- Joins a flexible camera hose to the end of a handheld housing.
- The housing's end wall is split along the ferrule's axis; each half has half of a 5.6 mm bore. The wall is 2 mm thick there, but rounded inside, so that 3.4 mm off the axis its inner face lies 3 mm deep.
- In the split, a soft seal reaches in from both sides and leaves a 5.0 mm gap.
- Room: 7.4 mm across just inside the wall, 12 mm across outside it.
- Hose: 5.5 mm outside, 3 mm inside. A 2 mm lead runs through hose and ferrule.
- A removable cover slides over the hose. If it sticks, the hose may be pulled with 20 N, and it is bent each time.
- Wiped with disinfectant. 1,000 a year.

The wall is split, so the ferrule can be wider on both sides of it than in it. A 5.5 mm neck, 3.1 mm long, lies in the bore with room for adhesive, and the seal's ends press 0.25 mm into each side of it. Behind the wall a 6.8 mm flange takes the pull, so the bond only has to seal and stop rotation.

Outside, the barrel is 8.4 mm across and takes the hose 6 mm deep in a 5.6 mm seat. The wall round the seat is 1.4 mm, which keeps the hose's end round while it bends. A square inner edge at the seat's mouth would cut into the hose as it bends, so the mouth is rounded by 0.5 mm. That leaves 5.5 mm of bond, which covers π x 5.5 x 5.5 = 95 mm², so 20 N is 0.2 MPa. The barrel's outer edge is chamfered, so that the cover slides over it.

The through bore is 3 mm, level with the hose's own, and the lead meets no step. All of it is round: it is turned from 303 bar and passivated, which suits the wipes.

The part in FreeCAD (millimetres):

```python
"""Baton ferrule."""

import FreeCAD as App
import Part
from FreeCAD import Vector

FERRULE_NECK = 5.5
HOSE_D = 5.5


def profile(points):
    """A half section (radius, height) to revolve about Z."""
    corners = [Vector(x, 0, z) for x, z in points]
    return Part.Face(Part.makePolygon(corners + corners[:1]))


FERRULE_BARREL = [(3.8, 10), (4.2, 9.6), (4.2, 0.2)]
FERRULE_FLANGE, FERRULE_SEAT, BATON_WAY = (3.4, -4.1, -2.9), 6, 3  # radius and faces of the inner flange, depth of the hose's seat
SEAT_MOUTH_R = 0.5  # no edge cuts into the hose as it bends

r, end, face = FERRULE_FLANGE
top, shoulder = FERRULE_BARREL[0][1], FERRULE_BARREL[-1][1]
seat_r = (HOSE_D + 0.1) / 2
bore = [(BATON_WAY / 2, end), (BATON_WAY / 2, top - FERRULE_SEAT), (seat_r, top - FERRULE_SEAT), (seat_r, top)]
section = profile([*FERRULE_BARREL, (FERRULE_NECK / 2, shoulder), (FERRULE_NECK / 2, face), (r, face), (r, end), *bore])
ferrule = section.revolve(Vector(0, 0, 0), Vector(0, 0, 1), 360)

mouth = [
    e for e in ferrule.Edges
    if isinstance(e.Curve, Part.Circle)
    and abs(e.Curve.Radius - seat_r) < 1e-4
    and abs(e.Curve.Center.z - top) < 1e-4
]
ferrule = ferrule.makeFillet(SEAT_MOUTH_R, mouth)

result = ferrule
Part.show(result)
```
